This is the fixed upright of a microphone stand; a 28 mm powered mast slides inside it. Heights are in mm from the base's seat, angles from the mast's key.

- Base: M46 × 1.5 internal thread, 14 deep; seat 52 across.
- Drive unit: 41.3 diameter from −13 to 80, its flange against the column's foot; grooved for an M5 screw at 33, 0°.
- Lower guide: 40.7 diameter, 406 to 421; grooved for M5 screws at 413.5, 45° and 225°.
- Upper guide and cap spigot: 42.58 diameter, at 736.9 to 748.9 and 766 to 776.
- Plunger: M6 at 753, 180°.
- Key: blade 3.8 wide, 6.9 long; head 10 across between radii 22.6 and 24.1. Its centre travels from 426.5 to 731.5.
- No opening wider than 4 may be left once the screws and the plunger are in.
- Loads: 330 N axial between lower guide and foot; 11 N m bending at the foot.
- Below 1.5 kg; indoors; 200 a year.

Most of the length only has to be straight and round, so I start from drawn 6061 tube, 48.3 by 3.68. It weighs about 1.1 kg; steel would weigh three times that. The 40.94 bore already suits the lower guide. Only the ends are turned and bored: 41.4 for the drive, and 42.5 down to a shoulder at 736.9, which sets the upper guide's height.

The key needs 10 mm of width for its head but only 4 for its blade. So a trough 10.2 wide and 1.9 deep is routed first, then a 4 mm slit through the 1.8 left at its middle. Both run past the key at each end of travel.

The weakest ring is the thread relief, 43.75 outside and 41.4 inside. Its section modulus is about 1,630 mm³, so 11 N m gives 7 MPa. The side holes are tapped through the wall, so the set screws can sit flush.

The model, in build123d:

```python
"""Column."""

import math
from build123d import *

EDGE, SMALL_EDGE = 0.5, 0.3  # lead-in on bores, spigots and thread starts, and on thin walls
RELIEF = 2.5  # width of a thread relief
RELIEF_OUT = 1.5  # an outside relief is so many pitches narrower than its thread
LIFT_STROKE = 305
LAND_Z = 55
GEAR_Z = 99  # front face of the gearhead
DRIVE_SEAT = 41.4  # bored in the column's foot for the motor mount and the bearing housing
MOUNT_PLATE = 4
MOUNT_SCREW_Z = 88
AXIAL_GAP = 1  # between the coupling and all that lies over or under it: it carries torque only
COUPLING_L = 20
COUPLING_Z = GEAR_Z + MOUNT_PLATE + AXIAL_GAP
BEARING_H = 7
HOUSING_FLOOR = 2
HOUSING_LIP = 3
HOUSING_NECK = 2
BEARING_Z = COUPLING_Z + COUPLING_L + AXIAL_GAP + HOUSING_FLOOR
HOUSING_TOP = BEARING_Z + BEARING_H + HOUSING_LIP
BUFFER_T = 5
OVERRUN = 2  # metal meets metal no sooner than so far past either end
BUFFER_Z = HOUSING_TOP - HOUSING_NECK
NUT_Z = BUFFER_Z + BUFFER_T
NUT_FLANGE_H = 3.5
PLUG_FLANGE_H = 7.5
MAST_Z = NUT_Z + NUT_FLANGE_H + PLUG_FLANGE_H
COLUMN_D, COLUMN_WALL, COLUMN_TOP = 48.3, 3.68, 831
COLUMN_BORE = COLUMN_D - 2 * COLUMN_WALL
COLUMN_L = COLUMN_TOP - LAND_Z
COLUMN_THREAD, COLUMN_PITCH, COLUMN_SPIGOT = 46, 1.5, 13
CAP_SEAT = 42.5
PLUNGER_Z = 808
SIDE_SCREW = 5
GUIDE_H = 15
GUIDE_AZIMUTHS = (45, 225)
GUIDE_Z = MAST_Z + BUFFER_T + LIFT_STROKE
KEY_D = 6.9
KEY_Z = GUIDE_Z + GUIDE_H + OVERRUN + KEY_D / 2  # with the mast down
SLOT_W, SLOT_DEEP, SLOT_RUN = 10.2, 1.9, 3  # a shallow trough for the key's head, so much longer than the stroke at each end
SLIT_W, SLIT_RUN = 4, 4.3  # only this goes through the wall: too narrow for a finger (ISO 13857) or a cord
TOP_SLEEVE_Z = KEY_Z + LIFT_STROKE + OVERRUN + KEY_D / 2
PLUNGER_D = 6
LOW = (Align.CENTER, Align.CENTER, Align.MIN)


def barrel(d, z0, z1, mode=Mode.ADD):
    """A round length about the z axis."""
    with Locations((0, 0, z0)):
        Cylinder(d / 2, z1 - z0, align=LOW, mode=mode)


def bore(d, z0, z1):
    barrel(d, z0, z1, Mode.SUBTRACT)


def threaded_spigot(d, pitch, shoulder, end, relief=RELIEF):
    """An outside thread with its relief at the shoulder."""
    neck = shoulder + math.copysign(relief, end - shoulder)
    barrel(d - RELIEF_OUT * pitch, *sorted((shoulder, neck)))
    barrel(d, *sorted((neck, end)))


def side_hole(d, z, r0, r1, azimuth=0):
    """A radial hole from radius r0 out to r1."""
    with Locations(radial(azimuth, r0, z)):
        Cylinder(d / 2, r1 - r0, align=LOW, mode=Mode.SUBTRACT)


def rims(part, *circles):
    """The circular edges about the z axis with these (diameter, z)."""
    return [e for e in part.edges().filter_by(GeomType.CIRCLE) for d, z in circles
            if abs(e.radius - d / 2) < 1e-3 and (e.arc_center - Vector(0, 0, z)).length < 1e-3]


def radial(azimuth, r, z):
    """A place whose z axis points outward."""
    return Location((0, 0, z), (0, 0, azimuth)) * Location((r, 0, 0), (0, 90, 0))


outer = COLUMN_D / 2
with BuildPart() as column:
    barrel(COLUMN_D, 0, COLUMN_L)
    threaded_spigot(COLUMN_THREAD, COLUMN_PITCH, 0, -COLUMN_SPIGOT)
    bore(COLUMN_BORE, -COLUMN_SPIGOT, COLUMN_L)
    bore(DRIVE_SEAT, -COLUMN_SPIGOT, HOUSING_TOP - LAND_Z)
    bore(CAP_SEAT, TOP_SLEEVE_Z - LAND_Z, COLUMN_L)
    chamfer(rims(column, (COLUMN_THREAD, -COLUMN_SPIGOT), (CAP_SEAT, COLUMN_L)), EDGE)
    chamfer(rims(column, (DRIVE_SEAT, -COLUMN_SPIGOT)), SMALL_EDGE)
    for width, run, floor in ((SLOT_W, SLOT_RUN, outer - SLOT_DEEP), (SLIT_W, SLIT_RUN, 0)):
        with BuildSketch(Plane.YZ.offset(floor)):
            with Locations((0, KEY_Z + LIFT_STROKE / 2 - LAND_Z)):
                SlotCenterToCenter(LIFT_STROKE + 2 * run, width, rotation=90)
        extrude(amount=outer, mode=Mode.SUBTRACT)
    side_hole(SIDE_SCREW, MOUNT_SCREW_Z - LAND_Z, 0, outer)
    for azimuth in GUIDE_AZIMUTHS:
        side_hole(SIDE_SCREW, GUIDE_Z + GUIDE_H / 2 - LAND_Z, 0, outer, azimuth)
    side_hole(PLUNGER_D, PLUNGER_Z - LAND_Z, 0, outer, 180)

result = column.part
```
